Here is the lid for a two-cell battery case that pupils handle. They must not open it without a tool, but a teacher should change cells in a minute.

The datum is the centre of the case's underside, y to the back. The case is a six-sided tube 53 mm wide, 27.5 mm high and 104 mm long. Its sides lean in by 30° above and below mid-height. The opening starts 20.5 mm up and runs from y -34 to the back, where the lid must also close the end. In front, a tab of the shell, 16 mm wide at its root and 10 mm at its tip, reaches 4 mm into the opening. The shell's side walls are 1.2 to 2.1 mm thick. Below the opening, the back wall of the cell holder shuts the end. At each side this wall is cut down to 18.3 mm, over a strip that reaches 3.35 mm in from the case's outside. The holder's pillar for the lid's screw ends at 20.5 mm.

The cells are 18.4 mm across, at x ±10, and their tops are at 23.2 mm. They weigh 45 g each and must not jump out in a fall. An M2.5 screw comes up from below at (3.8, 45.6) and reaches 24.5 mm. The material must be flame-retardant. We need 2,000 a year.

A hinge or snap would open by hand, so the lid slides in from the back and the screw locks it. Flame-retardant PC-ABS is moulded with 1.8 mm walls, and the outside continues the case's six-sided form. Where the tongues join, the sides are 3.2 mm thick and can show sink marks.

Along each side a tongue reaches 2 mm below the seam, inside the shell's wall. The wall leans in above it, so the lid can slide but can't lift. The groove over each tongue needs a slide in the mould.

Two ribs, 1.2 mm thick and 55 mm long, come down to 0.1 mm above the cells and hold them in a fall. The front edge is notched round the shell's tab with a gap of 0.2 mm.

A 6.6 mm boss over the screw takes a brass insert, 3.5 mm across without its knurl and 4 mm long, pressed in hot, because a thread in plastic would wear with each change of cells. Three shallow grooves and an arrow on top show the thumb where to push.

The part in CadQuery (millimetres):

```python
"""Battery lid. With its screw out, a thumb on the grip slides it off to the back."""

from math import cos, radians, tan
import cadquery as cq

DRAFT = 0.6
CASE_W, CASE_L, CASE_H, CASE_WALL, CASE_SLOPE, CASE_R = 53, 104, 27.5, 1.8, 30, 2.2
CASE_EDGES = (1, 0.5)  # front and back
SHELL_WALL = 1.2
BORE_DRAFT = 0.5
BORE_PLAY = 0.15
SEAM_Z, SEAM_GAP, LID_Y, LID_NOTCH = 20.5, 0.2, -34, (8, 5, 4)
TONGUE_INSET, TONGUE_DROP, TONGUE_Y = 3.2, 2, -31
LOCK_AT = (3.8, 45.6)
LOCK_INSERT_D = 3.5
LOCK_BOSS_D = 6.6
GRIP_Y, GRIP_PITCH = -15, 2.6
CELL_D, CELL_L, CELL_X, CELL_Z, CELL_Y = 18.4, 65, 10, 14, -22.2  # 18650 cells
RIB_T = 1.2
CELL_MIDDLE = CELL_Y + CELL_L / 2


def case_half(z, inset=0):
    """Half the width of the six-sided case at the height z."""
    return CASE_W / 2 - inset / cos(radians(CASE_SLOPE)) - abs(z - CASE_H / 2) * tan(radians(CASE_SLOPE))


def case_section(y, inset, floor, radius):
    side = [(case_half(z, inset), z) for z in (floor, CASE_H / 2, CASE_H - inset)]
    points = [*side, *[(-x, z) for x, z in side[::-1]], side[0]]
    section = cq.Sketch().polygon(points).vertices().fillet(radius)
    return cq.Workplane("XZ", origin=(0, y, 0)).placeSketch(section)


def case_prism(inset):
    return case_section(CASE_L, inset, inset, max(CASE_R - inset, 0.4)).extrude(2 * CASE_L)


def shell_bore(play=0):
    """The inside of the shell, drafted toward its open back; play comes off the sides and the roof."""
    back = CASE_L * 2 / 3
    wall = SHELL_WALL - (back - CASE_L / 2) * tan(radians(BORE_DRAFT))
    return case_section(back, wall + play, wall, CASE_R).extrude(2 * back, taper=BORE_DRAFT)


def case_body(inset, draft):
    """The case between its end faces, which lean inward above the seam by that draft."""
    end = [(CASE_L / 2 - inset - (z - SEAM_Z) * tan(radians(draft)), z) for z in (-1, CASE_H + 1)]
    ends = (
        cq.Workplane("YZ")
        .polyline([*end, *[(-y, z) for y, z in end[::-1]]])
        .close()
        .extrude(CASE_W, both=True)
    )
    body = case_prism(inset).intersect(ends)
    if not inset:
        for face, radius in zip(("<Y", ">Y"), CASE_EDGES):
            body = body.faces(face).edges().fillet(radius)
    return body


def lid_room(gap, taper):
    """All that lies above and behind the lid's seam."""
    wide, narrow, deep = LID_NOTCH
    front = LID_Y + gap
    return (
        cq.Workplane("XY", origin=(0, 0, SEAM_Z))
        .polyline([
            (-CASE_W, front), (-wide - gap, front), (-narrow - gap, front + deep),
            (narrow + gap, front + deep), (wide + gap, front), (CASE_W, front),
            (CASE_W, CASE_L), (-CASE_W, CASE_L),
        ])
        .close()
        .extrude(CASE_H - SEAM_Z + 1, taper=taper)
    )


roof = CASE_H - CASE_WALL
lid = case_body(0, DRAFT).intersect(lid_room(SEAM_GAP, DRAFT)).cut(case_body(CASE_WALL, DRAFT))

# tongues that slide under the shell's sides
low, knee, top = SEAM_Z - TONGUE_DROP, SEAM_Z + 1, SEAM_Z + 4
tongues = (
    cq.Workplane("XZ", origin=(0, TONGUE_Y, 0))
    .polyline([
        (case_half(low, TONGUE_INSET), low), (case_half(low, 1), low), (case_half(top, 1), top),
        (case_half(knee + 0.2, TONGUE_INSET), top), (case_half(knee, TONGUE_INSET), knee),
    ])
    .close()
    .extrude(-(CASE_L / 2 - CASE_EDGES[1] - TONGUE_Y))
    .mirror("YZ", union=True)
)
shell = (
    cq.Workplane("XY")
    .box(2 * CASE_W, 2 * CASE_L, SEAM_Z, centered=(True, True, False))
    .cut(shell_bore(BORE_PLAY))
)
lid = lid.union(tongues.cut(shell))

# ribs over the cells
ribs = (
    cq.Workplane("XY", origin=(0, CELL_MIDDLE, roof))
    .pushPoints([(-CELL_X, 0), (CELL_X, 0)])
    .rect(RIB_T, CELL_L - 10)
    .extrude(CELL_Z + CELL_D / 2 + 0.1 - roof, taper=DRAFT)
)
lid = lid.union(ribs)

# boss for the screw's insert: the cells can't be reached without a tool
lock = cq.Workplane("XY", origin=(*LOCK_AT, SEAM_Z))
boss = lock.circle(LOCK_BOSS_D / 2).extrude(roof - SEAM_Z, taper=-DRAFT)
lock_hole = lock.circle(LOCK_INSERT_D / 2).extrude(roof - SEAM_Z, taper=DRAFT)
lid = lid.union(boss).cut(lock_hole)

# grip grooves and the arrow
grooves = (
    cq.Workplane("XY", origin=(0, GRIP_Y, CASE_H))
    .rarray(1, GRIP_PITCH, 1, 3)
    .slot2D(10, 1.3)
    .extrude(-0.4)
)
arrow = (
    cq.Workplane("XY", origin=(0, GRIP_Y - 3 * GRIP_PITCH, CASE_H))
    .transformed(rotate=(0, 0, 90))
    .polygon(3, 2 * 2.8)
    .extrude(-0.4)
)
result = lid.cut(grooves).cut(arrow)
```
